A toy rover's reduction gearbox uses one gear design four times over, 400,000 a year. Each gear steps the speed down 3:1 and must run with very little drag, since the motor lives on sunlight.

Measured from the gear's own axis and its driving end:
- It turns on a fixed steel pin, 2 mm across.
- Neighbouring axes are 9 mm away on each side. Teeth are module 0.5 at 20 degrees.
- It is driven by a 9-tooth pinion, 5.7 mm over the tips, and drives a 27-tooth wheel, 14.1 mm over the tips.
- The next wheel is 1.8 mm wide and lies 0.9 to 2.7 mm from the driving end. The last gear in the row drives one 2.3 mm wide, 0.4 to 2.7 mm from that end.
- Its pocket is 6.2 mm long and 16.3 mm across.
- Worst tooth force is 1.9 N, at motor stall.

Small size and low drag point to acetal running dry on the steel pin, in a 2.1 mm bore. Wheel and pinion are moulded as one, so nothing can slip between them.

The pinion has 9 teeth and the wheel 27. Nine teeth would be badly undercut, so the pinion's profile is shifted out by 0.3 module and the wheel's in by the same, which keeps the 9 mm centres. That leaves 0.7 mm of wall between tooth root and bore. With 1.9 N at a tooth's tip, the root sees 6 × 1.9 × 1.08 / (2.3 × 0.69²) = 11 MPa, which acetal bears.

The pinion is 3.5 mm long, so the next wheel stays fully in mesh as the gears float sideways. The wheel is 1.8 mm wide.

A collar 3.2 mm across and 0.4 mm high keeps the wheel's broad face off the pocket wall. The web is sunk 0.5 mm: it is gated there, and the gate's stub stays below the face.

The part in build123d (millimetres):

```python
"""Compound gear."""

from math import acos, cos, pi, radians, sin, tan
from build123d import *

CUT = Mode.SUBTRACT
SIDES = (1, -1)  # the two flanks of a tooth
MODULE, PINION_TEETH, WHEEL_TEETH, SHIFT, BACKLASH = 0.5, 9, 27, 0.3, 0.15
PINION_R, GEAR_R, PINION_W, GEAR_W, COLLAR = 2.85, 7.05, 3.5, 1.8, 0.4
WEB_R = (1.8, 5)
WEB_DEPTH = 0.5
PIN_D = 2


def turned(axis, at, profile, mode=Mode.ADD, blend=0, corners=()):
    """A profile of (radius, place along the axis), revolved about that axis through the point at; blend rounds the numbered corners."""
    u, v = at
    origin, along, across = {"x": ((0, u, v), (1, 0, 0), (0, 1, 0)), "y": ((u, 0, v), (0, 1, 0), (1, 0, 0)), "z": ((u, v, 0), (0, 0, 1), (1, 0, 0))}[axis]
    with BuildSketch(Plane(origin, across, Vector(across).cross(Vector(along)))) as sketch:
        Polygon(*profile, align=None)
        if blend:
            fillet([sketch.vertices().sort_by_distance(profile[k])[0] for k in corners], blend)
    revolve(sketch.sketch, Axis(origin, along), mode=mode)


def peg(axis, start, end, at, d, draft=0, lead=0, mode=Mode.ADD, blend=0):
    """A round peg or hole, d across at its start, with a lead-in chamfer or a rounded edge at its end."""
    tip, back = d / 2 - abs(end - start) * tan(radians(draft)), lead if end > start else -lead
    turned(axis, at, [(0, start), (d / 2, start), *([(tip, end - back)] if lead else []), (tip - lead, end), (0, end)], mode, blend, [2])


def teeth(count, shift, tip):
    """A sketch of involute teeth at 20 degrees, one of them on +x."""
    pitch, pressure = MODULE * count / 2, radians(20)
    base, root = pitch * cos(pressure), pitch - MODULE * (1.25 - shift)
    half = (MODULE * (pi / 2 + 2 * shift * tan(pressure)) - BACKLASH / 2) / (2 * pitch) + tan(pressure) - pressure
    flank = [(r, half - tan(acos(base / r)) + acos(base / r)) for r in (base, (2 * base + tip) / 3, tip)]
    polar = lambda r, a: (r * cos(a), r * sin(a))
    with BuildSketch() as sketch:
        with BuildLine():
            for k in range(count):
                a, step = 2 * pi * k / count, 2 * pi / count
                for way in SIDES:
                    Line(polar(root, a + way * half), polar(base, a + way * half))
                    ThreePointArc(*(polar(r, a + way * t) for r, t in flank))
                Line(polar(tip, a - flank[-1][1]), polar(tip, a + flank[-1][1]))
                Line(polar(root, a + half), polar(root, a + step - half))
        make_face()
    return sketch.sketch


def sunk_web(face):
    inner, outer = WEB_R
    turned("z", (0, 0), [(inner, face), (inner + 0.2, face - WEB_DEPTH), (outer - 0.2, face - WEB_DEPTH), (outer, face)], CUT)


face = PINION_W + GEAR_W
with BuildPart() as part:
    extrude(teeth(PINION_TEETH, SHIFT, PINION_R), PINION_W)
    extrude(Pos(0, 0, PINION_W) * teeth(WHEEL_TEETH, -SHIFT, GEAR_R), GEAR_W)
    sunk_web(face)
    peg("z", face, face + COLLAR, (0, 0), 3.2)
    peg("z", 0, face + COLLAR, (0, 0), PIN_D + 0.1, mode=CUT)

result = part.part
```
